- Shields a loop of wires from a turning belt pulley in a robot joint, and steadies the tube they come out of.
- Datum: joint axis (0, 0) on the bearing wall.
- Two spacers with M4 threads at (18, ±33), 20 mm high.
- The pulley is 51 mm across; its screw heads reach 19 mm from the wall.
- Wire tube on the axis: its end is 24.8 across and turns slowly in this part, through up to 360°.
- Wire sleeve at (39.5, 0): 24 across up to 20 mm height, then 21. It must not lift.
- Load: only the pull of the wires.
- Two per robot, 2,000 a year.

The job needs one flat piece at a fixed height, so I laser cut it from 3 mm mild steel and zinc plate it. On its spacers it clears the pulley's screw heads by 1 mm.

The outline wraps four circles: radius 26 round the tube, 15 round the sleeve and 6 at each spacer. That covers the pulley and gives no sharp corner for a wire to rub on.

The tube turns in its hole, and a laser edge is too rough for that. The hole is cut 0.8 mm small and then bored to 25 mm, with a small chamfer, which leaves 0.2 mm of play. The sleeve's hole stays as cut, at 21.4 mm. It lets the thin end through but catches the 24 mm shoulder, so the plate holds the sleeve down without a fastener of its own.

CAD program (FreeCAD, mm):

```python
"""Cable bridge. z = 0 is its outer face, 23 mm from the bearing wall, and z points to that wall; so the bore's chamfer faces the wall, where the tube comes in."""

import math
import FreeCAD as App
import Part
from FreeCAD import Vector

M4_CLEAR = 4.5


def polar(r, angle, centre=(0, 0)):
    return centre[0] + r * math.cos(math.radians(angle)), centre[1] + r * math.sin(math.radians(angle))


GUARD_SEAT, GUARD_AT = 21, (39.5, 0)  # the harness turns back between the pulleys in this sleeve, so that the belt lifts off over it
BRIDGE_POSTS = [(18, -33), (18, 33)]
BRIDGE = 3
BRIDGE_BORE = 25
LEAD = 0.3


def tangents(outline):
    """An outline is a band laid anticlockwise round circles (a, b, r). Gives each arc's start, middle and end."""
    normals = []
    for (a, b, r), (a2, b2, r2) in zip(outline, outline[1:] + outline[:1]):
        normals.append(math.degrees(math.atan2(b2 - b, a2 - a) - math.acos((r - r2) / math.hypot(a2 - a, b2 - b))))
    arcs = []
    for (a, b, r), start, end in zip(outline, normals[-1:] + normals, normals):
        sweep = (end - start) % 360
        arcs.append([Vector(*polar(r, start + sweep * share, (a, b)), 0) for share in (0, 0.5, 1)])
    return arcs


def band(outline):
    arcs = tangents(outline)
    edges = []
    for arc, after in zip(arcs, arcs[1:] + arcs[:1]):
        edges.append(Part.Arc(*arc).toShape())
        edges.append(Part.LineSegment(arc[2], after[0]).toShape())
    return Part.Wire(edges)


# the laser cuts the windows; the holes are machined afterwards
outline = [(0, 0, 26), (*BRIDGE_POSTS[0], 6), (*GUARD_AT, 15), (*BRIDGE_POSTS[1], 6)]
windows = [(0, 0, BRIDGE_BORE / 2 - 0.4), (*GUARD_AT, GUARD_SEAT / 2 + 0.2)]
windows += [(*at, M4_CLEAR / 2) for at in BRIDGE_POSTS]

piece = Part.Face(band(outline)).extrude(Vector(0, 0, BRIDGE))
for x, y, r in windows:
    piece = piece.cut(Part.makeCylinder(r, BRIDGE + 2, Vector(x, y, -1)))

piece = piece.cut(Part.makeCylinder(BRIDGE_BORE / 2, BRIDGE + 2, Vector(0, 0, -1)))
piece = piece.cut(Part.makeCone(BRIDGE_BORE / 2, BRIDGE_BORE / 2 + LEAD, LEAD, Vector(0, 0, BRIDGE - LEAD)))

result = piece
Part.show(result)
```
